A robot's moulded plastic lid turns on two friction hinges, and this piece joins each hinge to the lid. Measure forward from the hinge's axis. The hinge's leaf is 40 mm wide, reaches from 6 to 20 mm, and has two countersunk M4 holes at 12.5 mm, 25 mm apart. The lid offers four 7 mm bosses for 3.5 mm tapping screws, at 30.5 and 60.5 mm, 28 mm apart across. Their ends lie in the same plane as the back of the leaf. Closing the lid takes 3 N·m at each hinge, again and again. The robot has two, so 6,000 a year are needed.

Screwed straight to the plastic, the leaf would pry on a short lever: closing the lid tips it about its edge at the hinge, only 6.5 mm from its screws, so 3 N·m would pull with 3,000 / 6.5 = 460 N. The plate spreads that moment over two rows of bosses 30 mm apart, or 100 N a row and 50 N a screw.

It is a flat rectangle of 62.5 × 44 mm in 2 mm S235 steel, laser-cut and powder-coated. Leaf and bosses share one plane, so it needs no bend. Two M4 clinch nuts on its underside take the hinge's screws, and four 3.8 mm holes pass the tapping screws.

The weakest loaded section runs through the two 5.4 mm nut holes: 3,000 / (33.2 × 2² / 6) = 136 MPa. The hinge's friction is what limits the load. That friction can easily be 20% over its rating, and 3.6 N·m asks 163 MPa. The softer DC01 may yield from about 140 MPa, so a plate of it could bend. S235 yields from 235 MPa, 1.4 times what such a hinge asks.

The part in CadQuery (millimetres):

```python
"""Lid plate, of S235 steel. x points to the rear, and the hinge's axis lies at x = 178.5; leaf and bosses bear on the plate's top, at z = 0.
"""

import cadquery as cq

SIDES = (-1, 1)  # left, right
CLINCH = {3: (4.2, 6.3, 1.5), 4: (5.4, 7.9, 2), 5: (6.4, 8.7, 2), 6: (8.7, 11, 4)}  # clinch nuts: hole, body, height
BOSS_CLEAR = 3.8
HINGE_X = 178.5
HINGE_Y = 85
LID_SCREWS = [(x, s * HINGE_Y + v) for s in SIDES for x in (118, 148) for v in (-14, 14)]


def on_side(spots, side):
    return [p for p in spots if p[1] * side > 0]


def pair(pitch, x=0, y=0):
    return [(x, y + s * pitch / 2) for s in SIDES]


HINGE_PITCH = 25

spots = [(x, y - HINGE_Y) for x, y in on_side(LID_SCREWS, 1)]
x0, x1 = spots[0][0] - 8, HINGE_X - 6
plate = (
    cq.Workplane("XY", origin=((x0 + x1) / 2, 0, -2))
    .rect(x1 - x0, 44)
    .extrude(2)
    .edges("|Z")
    .fillet(3)
    .faces(">Z")
    .workplane(origin=(0, 0, 0))
    .pushPoints(spots)
    .hole(BOSS_CLEAR)
    .pushPoints(pair(HINGE_PITCH, HINGE_X - HINGE_PITCH / 2))
    .hole(CLINCH[4][0])
)

result = plate
```
